A valve block on the front of a cabinet needs a housing round its front and sides. Datum: middle of the cabinet's front face, level with the rack on which the housing stands.

A top sheet, 288 wide and 58 deep with front corners of radius 22, joins this wall; its underside is 74.5 up. M4 screws come from inside the cabinet at x = ±132, heights 14 and 60. Inside, a tray reaches 48.5 forward, and bolt washers reach x = ±119 and 50 forward. Outside, vial holders start 63.5 in front of the cabinet.

The wall carries only its top and a hand's touch. Solvent may drip on it. Thirty are needed each year.

Front, both sides and the fixing flanges can all come from one strip, so the wall is laser cut from 1.5 mm DC01 steel. Its two front corners are rolled to radius 22 to follow the top sheet, and the ends are bent inward to lie on the cabinet.

The wall is 74.5 high. Its front stands 58 out, which leaves 5.5 to the vial holders outside and 8 to the tray inside. The flanges reach inward to x = ±122, 3 short of the bolt washers. Each has two 5.4 holes for M4 press nuts, because 1.5 mm of steel holds only two threads and the screws come from behind. The top is welded on first; then both are powder coated together, so the weld is covered too.

The part in build123d (millimetres):

```python
"""Shelf wall."""

from build123d import *

X = Vector(1, 0, 0)
Y = Vector(0, 1, 0)
CUT = Mode.SUBTRACT
PRESS_NUT = {2.5: (4.2, 6.3, 1.5), 3: (4.2, 6.3, 1.5), 4: (5.4, 7.9, 2)}  # shank, body, height
WIDTH = 350
FOOT_H = 10
DEPTH = 298
SHEET, BASE_T = 1.5, 2  # bends have an inside radius of one thickness
FIT = 0.15  # between partition or rear panel and each side of the shell, which their screws draw in
LID_PLAY = 0.6  # all round, so that it drops in: two coats of powder take 0.14 of it, and the folds scatter by 0.3
BASE_PLAY = 0.3  # all round: the open shell springs over the base, and is screwed tight on it
PANEL_FLANGE = 22
PARTITION_Y = 185
BASE_SCREW_Z, LID_SCREW_Z, LID_SCREW_X = 24, 450, 127
REAR_SCREW_X = 60  # where the rear panel is free to follow lid and base
REAR_FOOT_AT = (145, 268)
SERVICE_AT = (104, 238)
SERVICE_SCREW_PITCH = (90, 368)
LEAK_SENSOR_AT = (135, 62)
SENSOR_FOOT, SENSOR_HOLES = (34, 14, 2), [(-12, 0), (12, 0)]
WINDOW_Z = 320
BLANK_Z = 362
WINDOW_SCREW_PITCH, WINDOW_SCREW_RISE = 70, 18
SHELF_W, SHELF_D, SHELF_R, SHELF_TOP = 288, 58, 22, 216
RACK_TOP = 140
MANIFOLD = (210, 30, 25)
MANIFOLD_Z = (305, 100)
MANIFOLD_HOLES = [(-78, -9), (78, -9)]
CELL, CELL_AT, CELL_HOLES = (14, 20, 16), ((-35, 225), (35, 225)), [(-4, -6), (4, 6)]
INLET_AT = (128, 90)
INLET_SCREW_PITCH = 40


def at(point, out, across=None):
    """A place at point whose z points along out."""
    return Location(Plane(origin=point, x_dir=across, z_dir=out))


def on(place, points, z=0):
    return [place * Pos(x, y, z) for x, y in points]


def behind(screws, grip):
    """The places of the nuts that take these screws."""
    return [screw * Pos(0, 0, -grip) * FLIP for screw in screws]


def seen_from(origin, group):
    return [origin.inverse() * place for place in group]


def front(x, z, y=0):
    return at((x, y, z), -Y, X)


def rear(x, z, y=DEPTH):
    return at((x, y, z), Y, -X)


def right(y, z):
    return at((WIDTH / 2, y, z), X, Y)


def both_sides(points):
    return [at((side * WIDTH / 2, y, z), X * side, Y) for side in (-1, 1) for y, z in points]


FLIP = Rot(180, 0, 0)
RACK = Pos(0, 0, RACK_TOP)
INLET, SERVICE = rear(*INLET_AT), right(*SERVICE_AT)
LEAK_SENSOR = front(*LEAK_SENSOR_AT, PARTITION_Y)
base_side_screws = both_sides([(y, BASE_SCREW_Z) for y in (50, 155, 258)])
base_rear_screws = [rear(x, BASE_SCREW_Z) for x in (-REAR_SCREW_X, REAR_SCREW_X)]
rear_panel_screws = both_sides([(DEPTH - 13, z) for z in (60, 237, 414)])
partition_screws = both_sides([(PARTITION_Y + 13, z) for z in (90, 384)])
lid_front_screws = [front(x, LID_SCREW_Z) for x in (-LID_SCREW_X, LID_SCREW_X)]
lid_side_screws = both_sides([(DEPTH / 2, LID_SCREW_Z)])
lid_rear_screws = [rear(x, LID_SCREW_Z) for x in (-REAR_SCREW_X, REAR_SCREW_X)]
shelf_screws = [rear(side * (SHELF_W / 2 - 12), z, SHEET) for side in (-1, 1) for z in (RACK_TOP + 14, SHELF_TOP - 16)]
rear_feet = [Pos(side * REAR_FOOT_AT[0], REAR_FOOT_AT[1], FOOT_H) * FLIP for side in (-1, 1)]
window_screws, blank_screws = ([front(k * WINDOW_SCREW_PITCH, z + WINDOW_SCREW_RISE) for k in (-1, 0, 1)] for z in (WINDOW_Z, BLANK_Z))
SERVICE_HOLES = [(i * SERVICE_SCREW_PITCH[0] / 2, j * SERVICE_SCREW_PITCH[1] / 2) for i in (-1, 1) for j in (-1, 1)]
service_screws = on(SERVICE, SERVICE_HOLES, SHEET)
manifolds = [front(0, z, PARTITION_Y) for z in MANIFOLD_Z]
manifold_screws = [screw for manifold in manifolds for screw in on(manifold, MANIFOLD_HOLES, MANIFOLD[2])]
cells = [front(*spot, PARTITION_Y) for spot in CELL_AT]
cell_screws = [screw for cell in cells for screw in on(cell, CELL_HOLES, CELL[2])]
sensor_screws = on(LEAK_SENSOR, SENSOR_HOLES, SENSOR_FOOT[2])
inlet_screws = on(INLET, [(-INLET_SCREW_PITCH / 2, 0), (INLET_SCREW_PITCH / 2, 0)], 2)
PRESSED = [
    ("Base", 4, behind(base_side_screws + base_rear_screws, SHEET + BASE_PLAY + BASE_T) + behind(rear_feet, BASE_T)),
    ("Shell", 4, behind(service_screws, 2 * SHEET)),
    ("Lid", 2.5, behind(lid_front_screws + lid_rear_screws + lid_side_screws, 2 * SHEET + LID_PLAY)),
    ("Rear panel", 4, behind(rear_panel_screws, 2 * SHEET + FIT)),
    ("Rear panel", 3, behind(inlet_screws, 2 + SHEET)),
    ("Partition", 4, behind(partition_screws, 2 * SHEET + FIT) + behind(manifold_screws, MANIFOLD[2] + SHEET)),
    ("Partition", 3, behind(cell_screws, CELL[2] + SHEET) + behind(sensor_screws, SENSOR_FOOT[2] + SHEET)),
    ("Shelf wall", 4, behind(shelf_screws, 2 * SHEET)),
    ("Blanking strip", 4, behind(blank_screws, 2 * SHEET)),
]


def pierce(group, d, reach=16):
    """Holes through a sheet at these places."""
    with Locations(*group):
        Cylinder(d / 2, reach, mode=CUT)


def press_nut_holes(sheet, origin):
    for name, thread, nuts in PRESSED:
        if name == sheet:
            pierce(seen_from(origin, nuts), PRESS_NUT[thread][0], 8)


def flange(corner, out, up, t, height, r=None):
    """The section of a bend and its flange: corner is where the two outer faces would meet."""
    outer = (r or t) + t
    with BuildSketch(Plane(origin=corner, x_dir=out, z_dir=out.cross(up))) as section:
        with Locations((-outer, outer)):
            Circle(outer)
            Circle(outer - t, mode=CUT)
            Rectangle(outer, outer, align=(Align.MIN, Align.MAX), mode=Mode.INTERSECT)
        with Locations((0, outer)):
            Rectangle(t, height - outer, align=(Align.MAX, Align.MIN))
    return section.sketch


def u_plan(width, depth, r):
    """A plan with two round corners at the front, which lies on y = 0."""
    with BuildSketch() as plan:
        Rectangle(width, depth, align=(Align.CENTER, Align.MIN))
        fillet(plan.vertices().group_by(Axis.Y)[0], r)
    return plan.sketch


height = SHELF_TOP - SHEET - RACK_TOP
with BuildPart() as wall:
    extrude(Pos(0, -SHELF_D) * u_plan(SHELF_W, SHELF_D - 2 * SHEET, SHELF_R), height)
    extrude(Pos(0, SHEET - SHELF_D) * u_plan(SHELF_W - 2 * SHEET, SHELF_D, SHELF_R - SHEET), height, mode=CUT)
    for side in (-1, 1):
        extrude(flange((side * SHELF_W / 2, 0, height / 2), Y, X * -side, SHEET, PANEL_FLANGE), height / 2, both=True)
    press_nut_holes("Shelf wall", RACK)

result = wall.part
```
